Turning seat between a webcam's head and its clip. Datum: swivel axis and the clip plate's top face.
- Plate: recess 15.0 across and 0.8 deep, then a bore of 9.2 through a 1.25 floor.
- Below, a washer is screwed to the foot of a steel stud, 3.15 under the datum, and sprung downwards with 22 N. It is 0.5 thick and must turn with this part; it has two 1.6 holes, 3.2 each side.
- Stud: 3.6 shank, collar 5.6 × 0.6 with its top 0.4 up.
- Head: underside of radius 21 across, curving up fore and aft, lowest point 0.5 up. Two holes with 12° walls, 5.5 each side and 2.6 behind, are 2.2 wide at 1.4 up; the right one is a slot, 0.4 longer sideways. A gate mark of 1.3 × 1.4 lies 3.65 to the right.
- Loads: 50 N down, sideways knocks.
- 100,000 a year.

This part slides on the plate each time the head is turned, so it is moulded in acetal, which runs well on other plastics.

A turntable of 14.6 lies in the recess and a 9.0 hub runs in the bore with 0.1 a side. Under 50 N and the spring's 22 N the turntable bears 72 / 101 = 0.7 MPa. The hub ends 0.1 short of the stud's foot, so the washer clamps on steel. Two lugs on the hub pass through the washer and turn it.

Above the plate stands a 16 × 15 pedestal, cut to the head's own curve. A relief of 9.2 in its middle makes the head rest on the rim, where it cannot rock on a high spot, and a notch clears the gate mark. Two keys with 12° walls enter the head easily and seat without play. The stud is pressed into a bore of 3.52.

CAD program (build123d, mm):

```python
"""Cradle, with x to the right, y to the rear and z up from the desk; the brief's datum lies at z = 12.4.
The head's outline is drawn with y up and z out of its face, and HEAD sets it in place."""

import math
from functools import cache
from build123d import *

HEAD_W = 42.8
HEAD_H = 55.9
END_R = 21.0
END_Y = HEAD_H / 2 - END_R
BULGE = HEAD_W / 2 - END_R
FLANK_X = (END_Y**2 - BULGE**2) / (2 * BULGE)
BLEND = math.atan2(END_Y, FLANK_X)  # where the ends run into the flanks
DRAFT = 0.7  # lean's default; every call here gives its own angle
FIT = 0.1  # from the hub's end down to the stud's foot, and from the head's lowest point down to the relief's floor
PRESS = 0.08  # oversize of a knurled seat; the knurl's crests stand 0.3 over it and are not drawn
FRONT_SHOULDER = (1.6, 7.0)
REAR_SHOULDER = (2.95, -10.95)
STUD_D = 3.6
KEY_D, KEY_X, KEY_Y, KEY_H, KEY_TAPER = 2.2, 5.5, 2.6, 2.3, 12  # two tapered keys seat in the head without play
KEY_RISE = 0.9  # of the head's underside at the keys, over its lowest point
GATE_X, GATE = 3.65, (1.3, 1.4)  # the shell's gate is cut off on a pad that the cradle hides
LEG_T = 5.8
PLATE_T = 5.6
LEG_Z = 0.4
JAW_GAP = 0.6
PLAY = 0.2
LEG_TOP = LEG_Z + LEG_T
PLATE_Z = LEG_TOP + JAW_GAP
PLATE_TOP = PLATE_Z + PLATE_T
CRADLE, CRADLE_CORNER, CRADLE_RIM = (16.0, 15.0), 1.5, 1.8
SEAT_Z = PLATE_TOP + 0.5  # the head's lowest point
CRADLE_Z, TABLE_D, RELIEF_D, FLOOR_T, HUB_D, COLLAR = PLATE_TOP - 0.8, 14.6, 9.2, 1.25, 9.0, (5.6, 0.6)
WAVE_GAP = 1.1
LUG_D = 1.4
LUG_X = 3.2
STUD_FOOT = CRADLE_Z - FLOOR_T - WAVE_GAP
HEAD_Z = SEAT_Z + HEAD_H / 2
UP = (Align.CENTER, Align.CENTER, Align.MIN)
DOWN = (Align.CENTER, Align.CENTER, Align.MAX)
RIM = Plane((END_R * math.cos(BLEND), END_Y + END_R * math.sin(BLEND), 0), x_dir=(-math.cos(BLEND), -math.sin(BLEND), 0), z_dir=(-math.sin(BLEND), math.cos(BLEND), 0))


def lean(height, degrees=DRAFT):
    return height * math.tan(math.radians(degrees))


def outline(inset=0.0):
    """The head's oval, drawn in by inset."""
    x, y = (END_R - inset) * math.cos(BLEND), END_Y + (END_R - inset) * math.sin(BLEND)
    w, h = HEAD_W / 2 - inset, HEAD_H / 2 - inset
    spots = [(x, y), (0, h), (-x, y), (-w, 0), (-x, -y), (0, -h), (x, -y), (w, 0), (x, y)]
    return Wire([Edge.make_three_point_arc(*spots[k:k + 3]) for k in (0, 2, 4, 6)])


@cache
def barrel(inset=0.0):
    """The head's side as a solid ring, its skin drawn in by inset."""
    with BuildPart() as ring:
        with BuildSketch(RIM):
            with BuildLine():
                front = TangentArc((inset, 0), (FRONT_SHOULDER[0] + inset, FRONT_SHOULDER[1]), tangent=(0, 1))
                rear = TangentArc((inset, 0), (REAR_SHOULDER[0] + inset, REAR_SHOULDER[1]), tangent=(0, -1))
                Polyline(front @ 1, (12, FRONT_SHOULDER[1]), (12, REAR_SHOULDER[1]), rear @ 1)
            make_face()
        sweep(path=outline(), is_frenet=True)
    return ring.part


@cache
def make_cradle():
    """A square pedestal with a saddle and two keys, on a turntable and a hub."""
    with BuildPart() as cradle:
        with BuildSketch(Plane.XY.offset(PLATE_TOP + PLAY)):
            RectangleRounded(*CRADLE, CRADLE_CORNER)
        extrude(amount=CRADLE_RIM - PLAY, taper=1.5)
        with Locations(HEAD):
            add(barrel(), mode=Mode.SUBTRACT)
        with Locations((0, 0, CRADLE_Z)):
            Cylinder(TABLE_D / 2, PLATE_TOP + PLAY - CRADLE_Z, align=UP)
            Cylinder(HUB_D / 2, CRADLE_Z - STUD_FOOT - FIT, align=DOWN)
        chamfer(cradle.edges().group_by(Axis.Z)[0], 0.3)
        with Locations((0, 0, STUD_FOOT + FIT)), GridLocations(2 * LUG_X, 0, 2, 1):
            Cone(LUG_D / 2 - 0.15, LUG_D / 2, 1.4, align=DOWN)
        with Locations((0, KEY_Y, SEAT_Z + KEY_RISE - 0.5)), GridLocations(2 * KEY_X, 0, 2, 1):
            Cone(KEY_D / 2 + lean(0.5, KEY_TAPER), KEY_D / 2 - lean(KEY_H, KEY_TAPER), KEY_H + 0.5, align=UP)
        fillet(cradle.edges().group_by(Axis.Z)[-1], 0.25)
        with Locations((0, 0, SEAT_Z - FIT)):
            Cylinder(RELIEF_D / 2, CRADLE_RIM, align=UP, mode=Mode.SUBTRACT)  # the head bears on the saddle's rim alone
            CounterBoreHole((STUD_D - PRESS) / 2, COLLAR[0] / 2 + 0.1, COLLAR[1])
            with Locations((GATE_X - 0.5, 0)):
                Box(GATE[0] + 1.3, GATE[1] + 0.6, COLLAR[1], align=DOWN, mode=Mode.SUBTRACT)  # room for the shell's gate mark
    return cradle.part


HEAD = Location((0, 0, HEAD_Z), (90, 0, 0))

result = make_cradle()
```
